Design the upper deck of a small racing quadcopter. It closes the cage and carries the battery. Datum: craft centre, x right, y forward.

- Eight posts, 5 mm across and tapped M3, support it at x = ±9.75, y = ±28 and ±70.
- The battery and an action camera lie on top, centred, under a 20 mm strap that passes beneath the deck at y = 0. At full thrust they press down with 17 N.
- Two upright camera plates, 1.5 mm thick with inner faces at x = ±9.5, are located by the deck. Each has tabs 5 mm wide and 1.4 mm high at y = 38 and 59.5.
- An antenna jack with a 6.35 mm threaded body passes through at (0, -60).
- Board studs end 1.3 mm under the deck.
- Used outdoors, with frequent crashes. Every gram counts.
- 2,000 a year.

The 17 N load sits between the middle posts, a span of 56 mm. I rout the deck from 1.5 mm 6061-T6 sheet and anodise it.

At y = 0 it is 32 mm wide, less 9.2 mm of slots. The moment is 17 x 56/8 = 119 N mm and the section modulus 22.8 x 1.5²/6 = 8.6 mm³, so the stress is 14 MPa, far below yield at about 275.

The extra width there makes wings for two strap slots, 30 x 2.2 mm at x = ±12.3, with 2.6 mm of metal outside each. Behind them the deck narrows to 22.6 mm, and it widens again round the post holes. Further slots and a rear window save mass.

The tab slots are 6 x 1.6 mm with round ends, which a cutter can make, and the tabs' corners bear in the ends. The 1.4 mm tabs stay below the top face. The jack's hole is 6.5 mm and the post holes are 3.2 mm.

CAD program (CadQuery, mm):

```python
"""Top deck."""

import math

import cadquery as cq

M3_CLEAR = 3.2
TOP_T = 1.5
SIDE_T = 1.5
POST_X, POST_INNER_Y, POST_END_Y = 9.75, 28, 70
POSTS = [(sx * POST_X, y) for y in (POST_END_Y, POST_INNER_Y, -POST_INNER_Y, -POST_END_Y) for sx in (1, -1)]
TAIL_LOBE = [(14.1, -74.4, 4), (14.1, -66.5, 4)]
TOP_EDGE = [(4, -68, 3), (6.2, -74.4, 3.5), *TAIL_LOBE, (11.3, -62.5, 3), (11.3, -33, 3), (13.1, -30.5, 3), (13.1, -24.5, 3), (11.3, -21, 2), (16, -15.8, 2),
            (16, 15.8, 2), (11.3, 21, 2), (13.1, 24, 3), (13.1, 73.6, 3.5), (6.4, 73.6, 2.8), (4.6, 63, 4.5)]
TOP_SLOTS = [(12.3, 0, 30, 2.2), (4, 0, 35, 2.4), *((4.2, y, 5.5, 3.2) for y in (30, 42, 54))]  # x, y, length, width; on both sides
TOP_WINDOW = [(1.5, -49.5, 1.5), (3.8, -46, 2), (3.8, -35.5, 2), (1.5, -32.3, 1.5)]
SMA_Y, SMA_HOLE = -60, 6.5
SIDE_X = 9.5  # inner face: the bay takes a 19 mm camera
TAB_Y = (38, 59.5)
TAB_W = 5
TAB_PLAY = 0.1


def outline(corners):
    """A closed wire through (x, y, radius) corners."""
    points = [cq.Vector(x, y) for x, y, _ in corners]
    arcs = []
    for i, (x, y, r) in enumerate(corners):
        corner = points[i]
        back = (points[i - 1] - corner).normalized()
        ahead = (points[(i + 1) % len(points)] - corner).normalized()
        half = back.getAngle(ahead) / 2
        reach = r / math.tan(half)
        middle = corner + (back + ahead).normalized() * (r / math.sin(half) - r)
        arcs.append((corner + back * reach, middle, corner + ahead * reach))

    wire = cq.Workplane("XY").moveTo(arcs[0][0].x, arcs[0][0].y)
    for i, (start, middle, end) in enumerate(arcs):
        if i:
            wire = wire.lineTo(start.x, start.y)
        wire = wire.threePointArc((middle.x, middle.y), (end.x, end.y))
    return wire.close()


def both_sides(half):
    return [*half, *((-x, y, r) for x, y, r in half[::-1] if x)]


TAB_SLOTS = [(SIDE_X + SIDE_T / 2, y, TAB_W + 1, SIDE_T + TAB_PLAY) for y in TAB_Y]  # the tabs' corners bear in the round ends

deck = outline(both_sides(TOP_EDGE)).extrude(TOP_T)

# Lengthwise slots, on both sides of the middle.
for x, y, length, width in TOP_SLOTS + TAB_SLOTS:
    deck = deck.cut(cq.Workplane("XY").pushPoints([(x, y), (-x, y)]).slot2D(length, width, 90).extrude(TOP_T))

deck = deck.cut(outline(both_sides(TOP_WINDOW)).extrude(TOP_T))
deck = deck.cut(cq.Workplane("XY").pushPoints(POSTS).circle(M3_CLEAR / 2).extrude(TOP_T))
deck = deck.cut(cq.Workplane("XY").center(0, SMA_Y).circle(SMA_HOLE / 2).extrude(TOP_T))

result = deck
```
